Spring contact for a 16 A outlet. The same part also serves in a dock for a plug-in module: nine in each power strip, 180,000 a year.

Heights are from the contact's foot, which stands on a plastic back.

- Grips a flat pin, 6 x 2 mm, coming from above; in the dock a blade, 4 x 1.5 mm.
- Holds the 2 mm pin with 5 to 20 N of friction.
- The outlet's face is at 21.5 mm; live metal stays at least 4 mm below it.
- A fixed rib, from 3.8 mm beside the pin's centre outward, ends at a height of 4.7 mm and can take the pull. Guides leave 6 mm across the pin's flat sides there.
- The back is 3 mm thick. It has a slot of 6 x 1.2 mm, 2.4 mm to one side of the pin's centre, for the connection.
- Two solid wires, 1.8 mm thick, are soldered on below the back.

Gripping the pin on both flat sides needs two leaves, and they need a common root. I fold one strip of 0.8 mm phosphor bronze, tinned, into a channel 4.5 mm high, open at one side. Its two walls run on upward as leaves 5.6 mm wide. The fold lies beside the pin, under the fixed rib, which stops it when the plug is pulled.

The leaves close to about 1.0 mm, so a 2 mm pin spreads each by 0.5 mm. I estimate 18 N a leaf, which gives 6 to 16 N of friction at 0.17 to 0.45; this is to be tested. The flared tips lead the pin in and end 4.6 mm below the face.

One wall runs down through the slot as a tail 12 mm long: 16 A / (5.6 x 0.8) = 3.6 A/mm² above its eye. The eye, 4.4 x 2 mm, takes both wires one above the other. A progressive die makes it, with folds of two thicknesses' radius.

CAD program (CadQuery, mm):

```python
"""C19 contact."""

import cadquery as cq

C19_CONTACT = (0.8, 5.6, 0.6, [(2.4, 6), (0.7, 14.1), (2.15, 16.7)])
CHANNEL_H, NECK_R = 4.5, 0.5  # the folded channel that ties the leaves together
CHANNEL_BEND, LEAF_BEND = 2, 4  # inside radii in thicknesses
TAIL_L, TAIL_R = 12, 1  # solder tail of a C19 contact, as wide as a leaf
EYE_D, TAIL_EYE_L, TAIL_EYE_DEPTH = 2, 4.4, 8.3  # takes two solid 2.5 mm2 wires, 1.8 across


def make_leaves(strip, width, neck, corners):
    """A channel, folded on the +x side, whose walls run on as two spring leaves, flared to lead the pin in."""
    wall, radius = corners[0][0], (CHANNEL_BEND + 0.5) * strip
    web = width / 2 + neck + radius

    leaf_path = cq.Wire.makePolygon(
        [cq.Vector(0, y, z) for y, z in [(wall, 0), *corners]]
    ).fillet((LEAF_BEND + 0.5) * strip)
    leaves = (
        cq.Workplane("XY", origin=(0, wall, 0))
        .rect(width, strip)
        .sweep(leaf_path)
        .mirror("XZ", union=True)
    )

    channel_path = cq.Wire.makePolygon(
        [
            cq.Vector(x, y, CHANNEL_H / 2)
            for x, y in [(width / 2, -wall), (web, -wall), (web, wall), (width / 2, wall)]
        ]
    ).fillet(radius)
    channel = (
        cq.Workplane("YZ", origin=(width / 2, -wall, CHANNEL_H / 2))
        .rect(strip, CHANNEL_H)
        .sweep(channel_path)
    )

    neck_edges = cq.selectors.BoxSelector(
        (width / 2 - 0.01, -width, CHANNEL_H - 0.01),
        (width / 2 + 0.01, width, CHANNEL_H + 0.01),
    )
    return leaves.union(channel).edges("|Y").edges(neck_edges).fillet(NECK_R)


strip, width, _, ((wall, _), *_) = C19_CONTACT
tail = (
    cq.Workplane("XZ", origin=(0, -wall, 0))
    .moveTo(0, -TAIL_L / 2)
    .rect(width, TAIL_L)
    .moveTo(0, -TAIL_EYE_DEPTH)
    .slot2D(TAIL_EYE_L, EYE_D, 90)
    .extrude(strip / 2, both=True)
    .edges("|Y and <Z")
    .fillet(TAIL_R)
)

result = make_leaves(*C19_CONTACT).union(tail)
```
